- This hub slides 410 mm along an umbrella's shaft, a coated steel tube of 8 mm, and spreads sixteen stretchers evenly.
- Datum: the plane of the stretchers' pivots. They turn on a ring of 1.0 mm wire, 10.5 mm in radius to its middle, which the hub must hold.
- Each stretcher is 2.0 mm wide and reaches 2.0 mm round its pivot. It swings from level to almost upright.
- Above: the hub stops against a fixed sleeve, 13 mm across, whose end is 32 mm above the datum when the umbrella is open.
- Below: a coil spring, 17 mm outside and 12.2 mm inside, pushes up with 118 N open and 318 N closed. Its seat is 3 mm below the datum and needs guidance inside the coils. The spring's shortest length is 58 mm.
- Runs dry or wet, without grease.
- 200,000 a year.

Acetal slides on coated steel without grease and moulds all of this in one piece, so the runner is injection moulded. Two core pins meet in the hub, where the bore is 8.3 mm. Draft of 0.6° widens it to about 9.0 at the top and 8.8 at the foot, so the hub can rock slightly.

Sixteen slots, 2.25 mm wide, guide the stretchers. They run 2.4 mm behind the wire, which leaves 0.4 mm round the turning ends. A groove 1.2 mm wide holds the wire, and one tooth loses its upper flange to make a pocket for the wire's twisted ends.

The upper sleeve is 13 mm across at its end and meets the stop squarely. The lower one, 22 mm long and 10.7 to 11.2 mm across, stands inside the coils with at least 0.5 mm a side. The spring bears mainly on the solid ring inside the slots.

CAD program (CadQuery, mm):

```python
"""Upper runner. The sleeve above meets the fixed sleeve that stops it; the one below guides the spring."""

from math import radians, tan
import cadquery as cq

RIBS = 16
PITCH = 360 / RIBS
DRAFT = 0.6
RUNNER_BORE = 8.3
PLAY = 0.2  # by which the pocket's cut is wider than a narrow tooth
UPPER_Z, UPPER_R = 680, 10.5
HUB_HALF, HUB_LIP = 3, 1.6
TIE_D = 1
GROOVE_W = 1.2
POCKET_W = 2.2
UPPER_SLOT = (2.25, 2.4)
STOP_Z, STOP_D = 712, 13
GUIDE_D = 10.7
GUIDE_L = 22


def lean(height):
    return abs(height) * tan(radians(DRAFT))


def turned(points):
    return cq.Workplane("XZ").polyline(points).close().revolve(360, (0, 0, 0), (0, 1, 0))


def hub(r, slot, below, above, twist=1):
    """A rim between two turned outlines: sixteen slots, a groove for the tie wire of radius r, and a pocket above or below for its twist."""
    root, out, (width, depth) = r - TIE_D / 2, r + HUB_LIP, slot
    tooth = (r + HUB_LIP) * radians(PITCH) - width
    rim = [(out, -HUB_HALF), (out, -GROOVE_W / 2), (root, -GROOVE_W / 2), (root, GROOVE_W / 2), (out, GROOVE_W / 2), (out, above[0][1])]
    slots = (
        cq.Workplane("XY")
        .polarArray(r - depth, PITCH / 2, 360, RIBS)
        .rect(depth + 2 * HUB_LIP, width, centered=(False, True))
        .extrude(HUB_HALF, both=True)
    )
    # a narrow tooth loses its whole flange
    pocket = (
        cq.Workplane("XY")
        .center(-root - HUB_LIP, 0)
        .rect(2 * HUB_LIP, POCKET_W if tooth > 2 * POCKET_W else tooth + PLAY)
        .extrude(twist * HUB_HALF)
    )
    return turned([*below, *rim, *above]).cut(slots).cut(pocket)


top, foot, bore = STOP_Z - UPPER_Z, -HUB_HALF - GUIDE_L, RUNNER_BORE / 2
guide = [(bore + lean(GUIDE_L), foot), (GUIDE_D / 2, foot), (GUIDE_D / 2 + lean(GUIDE_L), -HUB_HALF)]
sleeve = [(STOP_D / 2 + lean(top), HUB_HALF), (STOP_D / 2, top), (bore + lean(top), top), (bore, HUB_HALF), (bore, -HUB_HALF)]

result = hub(UPPER_R, UPPER_SLOT, guide, sleeve)
```
